- Hub and rim of a driven wheel on a small automatic vehicle; 400 a year.
- Carries a polyurethane tread, 8 mm thick and 50 mm wide, moulded onto it. Diameter over the tread: 160 mm.
- Bolts to a gearbox flange 76 mm across, with a 40 mm pilot and six M8 threads on a 60 mm circle. The flange's face lies 18 mm inboard of the wheel's middle plane.
- Screws go in from outboard and must not stand out past the wheel.
- Load: 1.4 kN on the tread, and 68 N m at peak in either direction.
- The tread must not creep round the rim, even if its bond weakens.
- The wheel should run true without adjustment.
- Indoor floors, dust, 5 to 40 °C.

To run true, the 40 mm pilot bore, the hub face and the 144 mm rim are all turned in one chucking. At 400 a year a casting die would not pay, so the core comes from 6061 bar. It weighs about 0.9 kg; steel would be near 2.6 kg.

The flange sits well inboard, so the 10 mm web does too, starting 7 mm from the inboard edge. That leaves a dish 33 mm deep outboard, in which the six M8 heads disappear. The tyre's load acts only 13 mm from the web's middle, so it bends the web little.

The rim is 10 mm thick at its inboard edge and opens outward on a slight taper, which a mould half can close on. Eight holes, 8 mm across and 4 mm deep, are drilled round the rim. The polyurethane fills them and keys the tread against the 68 N m should the bond let go.

The part in FreeCAD (millimetres):

```python
"""Wheel core. z = 0 is its inboard side."""

import math
import FreeCAD as App
import Part
from FreeCAD import Vector

WHEEL_D = 160
WHEEL_W = 50
TREAD_T = 8
PEGS, PEG_D, PEG_L = 8, 8, 4  # the tread keys into holes in the rim
WEB_IN, WEB_T, RIM_T = 7, 10, 10
HUB_PILOT, HUB_CIRCLE, HUB_SCREWS = 40, 60, 6
CLEAR = {3: 3.4, 4: 4.5, 5: 5.5, 6: 6.6, 8: 9}
Z = Vector(0, 0, 1)


def polar(radius, angle):
    return radius * math.cos(math.radians(angle)), radius * math.sin(math.radians(angle))


def circle_of(diameter, count, start=0):
    return [polar(diameter / 2, start + 360 * k / count) for k in range(count)]


def turned(*profile):
    """A solid of revolution about z, from its (radius, z) corners."""
    points = [Vector(r, 0, z) for r, z in profile]
    face = Part.Face(Part.makePolygon(points + points[:1]))
    return face.revolve(Vector(0, 0, 0), Z, 360)


CORE_R, WEB_OUT = WHEEL_D / 2 - TREAD_T, WEB_IN + WEB_T
RIM_R = CORE_R - RIM_T
CORE_PROFILE = [(HUB_PILOT / 2 + 0.5, WEB_IN), (RIM_R - WEB_IN, WEB_IN), (RIM_R, 0), (CORE_R, 0), (CORE_R, WHEEL_W), (RIM_R + 2, WHEEL_W), (RIM_R - 2, WEB_OUT + 4), (RIM_R - 6, WEB_OUT),
                (HUB_PILOT / 2, WEB_OUT), (HUB_PILOT / 2, WEB_IN + 0.5)]
PEG_HOLES = [App.Placement(Vector(x, y, WHEEL_W / 2), App.Rotation(Z, Vector(x, y, 0)))
             for x, y in circle_of(2 * CORE_R, PEGS, 180 / PEGS)]


def pegs():
    peg = turned((0, 1), (PEG_D / 2, 1), (PEG_D / 2, -PEG_L), (0, -PEG_L - 0.3 * PEG_D))
    return [peg.transformed(place.toMatrix()) for place in PEG_HOLES]


core = turned(*CORE_PROFILE)
screw_holes = [Part.makeCylinder(CLEAR[8] / 2, WEB_T + 2, Vector(x, y, WEB_IN - 1))
               for x, y in circle_of(HUB_CIRCLE, HUB_SCREWS)]
core = core.cut(screw_holes)
core = core.cut(pegs())

result = core
Part.show(result)
```
